Two lithium batteries hang under a plastic shelf inside a vehicle that gets knocked about. Something soft has to lie between them and the shelf.

- Batteries: each 170 x 46 mm, side by side with 1 mm between them, 1.34 kg together. Two straps round shelf and batteries hold everything up.
- Two M3 studs stand out of the shelf by 1 mm, 29.5 mm ahead of the batteries' middle and 44.5 mm to each side. They must never touch a battery.
- Knocks of up to 30 g towards the shelf. Other parts take those along it.
- Closed hull, dry, but it may get wet if a seal fails.
- Two a year.

Straps need something springy to pull against, and a soft pouch cell must not rest on hard edges. Closed-cell polyethylene foam does both and soaks up no water after a leak. The laser cuts it from sheet.

The pad is 170 x 93 mm, the outline of both batteries together, so it spreads a knock as widely as it can: 1.34 × 9.81 × 30 = 394 N over 15,800 mm², or 25 kPa. It is 3 mm thick, three times what the studs stand out, so they stay clear of the cells while the foam gives.

At each stud the edge has a notch, 8 mm long and 6 mm deep. Without it, the stud would push a hard lump of foam into the battery. The corners are rounded to 4 mm.

CAD program (FreeCAD, mm):

```python
"""Pack pad."""

import FreeCAD as App
import Part
from FreeCAD import Vector

SIDES = (-1, 1)  # port, starboard
POWER_X, POWER_SIZE = 342, (90, 98)
BOARD_INSET = 4.5  # of the mounting holes
PACK = (170, 46, 39)
PACK_X = 412
PAD_T = 3


def corners(length, width):
    return [(a * length / 2, b * width / 2) for a in SIDES for b in SIDES]


def board_holes(size):
    return corners(size[0] - 2 * BOARD_INSET, size[1] - 2 * BOARD_INSET)


POWER_POSTS = [(POWER_X + x, y) for x, y in board_holes(POWER_SIZE)]
STRAP_Y = PACK[1] + 1

width = 2 * STRAP_Y - 1
pad = Part.makeBox(PACK[0], width, PAD_T, Vector(-PACK[0] / 2, -width / 2, 0))
pad = pad.makeFillet(4, [e for e in pad.Edges if abs(e.CenterOfMass.z - PAD_T / 2) < 1e-6])
for x, y in POWER_POSTS[2:]:  # notches for the standoffs' studs
    pad = pad.cut(Part.makeBox(8, 8, PAD_T + 2, Vector(x - PACK_X - 4, y - 4, -1)))

result = pad
Part.show(result)
```
